During assembly nothing keeps the guide block from running off its rail and losing its balls. Please design the small stop that prevents this. It goes on top of the rail near each end, so we need 2,000 a year.

Take the rail's last mounting hole as the datum, with y toward the middle of the rail. The rail is 15 mm wide, with a hollow ball track of 1.4 mm radius along each top corner. It has two M2.5 threads at x ±4.2, y 4.4, each 3.5 mm deep, for button screws 4 mm long. The mounting hole's 7.5 mm counterbore must stay open for its screw and plug.

The block's end seal clears the rail's top by 0.15 mm. In service it comes no nearer than y = 7.35 and must not touch the stop. The only load is a push by hand. Dry indoor air.

A hand push is a small load, so a flat plate that stands in the seal's way is enough. It is laser-cut from stainless 304 and tumbled, which needs no coating on a part this small.

At 1.21 mm thick it overlaps the seal by about 1.06 mm. The 4 mm screws still enter the rail by 2.8 mm and don't bottom in the 3.5 mm threads.

The plate is 13.4 mm wide, inside the rail's width, and 4.8 mm long. Its inner edge lies at y = 6.8, which leaves 0.55 mm to the seal at its nearest. On the other side a 7.6 mm round notch follows the counterbore, so the rail's last screw can be reached with the plate on. The two 2.7 mm holes keep about 0.9 mm of metal to the notch.

The part in CadQuery (millimetres):

```python
"""Stop plate. The origin is the middle of its underside, on the rail's top at y = 4.4 from the last mounting hole."""

import cadquery as cq

CLEAR = {2.5: 2.7, 3: 3.4, 4: 4.5, 5: 5.5, 6: 6.2}  # clearance holes for metric screws; the M6 one is closer than usual, as that screw is also a pivot elsewhere in the product
RAIL_HOLES = [60 * (k - 1.5) for k in range(4)]  # the standard pitch of a size 15 rail
STOP_W, STOP_L, STOP_T, STOP_R, STOP_HOLE_X = 13.4, 4.8, 1.21, 1.5, 4.2
STOP_SCREW = 2.5  # two in each of the plates at the rail's ends
STOP_Y = 85.6  # from the rail's middle to the plate's; in use the block's seal stays 0.55 short of the plate
STOP_NOTCH_D, STOP_NOTCH_Y = 7.6, STOP_Y - RAIL_HOLES[-1]  # leaves the rail's last screw free

plate = (
    cq.Workplane("XY")
    .box(STOP_W, STOP_L, STOP_T, centered=(True, True, False))
    .edges("|Z")
    .fillet(STOP_R)
    .faces(">Z")
    .workplane(origin=(0, 0, STOP_T))
    .pushPoints([(-STOP_HOLE_X, 0), (STOP_HOLE_X, 0)])
    .hole(CLEAR[STOP_SCREW])
    .moveTo(0, STOP_NOTCH_Y)
    .circle(STOP_NOTCH_D / 2)
    .cutThruAll()
)

result = plate
```
